A large circuit board lies low over the steel floor of a server, and the pins of its 70 sockets stick out underneath. Something must keep them from touching the floor.

In mm, x from the chassis centre line and y from its front:

- The floor's top and the board's underside are 2.8 apart.
- The board covers x = ±212, y = 2.6 to 680. Socket pins begin at y = 48.
- A bent panel edge lies on the floor as far as y = 14.
- Standoffs of 4.2 diameter rise at x = ±100 and ±195 for y = 123, 245, 355, 465, 590 and 670, and at x = ±19.5 for y = 50, 120, 260, 433 and 590. Four more stand at y = 22.
- Air around it may reach 55 °C; it must be flame-retardant.
- 2,000 a year.

The job is insulation in a 2.8 mm gap, so a thin sheet glued to the floor is enough. I choose flame-retardant polycarbonate, 0.3 mm thick. It leaves 2.5 mm under the board and easily stands 55 °C.

The film is as wide as the board, 424 mm, and runs from y = 28 to y = 680. Starting at 28 keeps it off the panel edge and behind the first row of standoffs, yet 20 mm ahead of the first pins.

It has 34 holes of 7 mm for the remaining standoffs. That is 1.4 mm of clearance all round, so a large, limp sheet can be laid by hand without catching. The corners have a 3 mm radius. A steel-rule die cuts outline and holes in one stroke and costs little at this volume.

CAD program (FreeCAD, mm):

```python
"""Floor film."""

import FreeCAD as App
import Part
from FreeCAD import Vector

TUB_T = 1.2
FILM_T = 0.3
SIDES = (1, -1)
FEET = [(19.5, y) for y in (50, 120, 260, 433, 590)]
BASE_X = 212
BASE_Y = (2.6, 680)
BASE_SCREWS = [(x, y) for y in (22, 123, 245, 355, 465, 590, 670) for x in (-195, -100, 100, 195)]
FOOT_SCREWS = [(s * x, y) for x, y in FEET for s in SIDES]

film = Part.makeBox(2 * BASE_X, BASE_Y[1] - 28, FILM_T, Vector(-BASE_X, 28, TUB_T))
corners = [e for e in film.Edges if abs(e.tangentAt(e.FirstParameter).z) > 0.9]
film = film.makeFillet(3, corners)

holes = [
    Part.makeCylinder(7 / 2, FILM_T + 2, Vector(x, y, TUB_T - 1))
    for x, y in BASE_SCREWS[4:] + FOOT_SCREWS
]
film = film.cut(Part.makeCompound(holes))

result = film
Part.show(result)
```
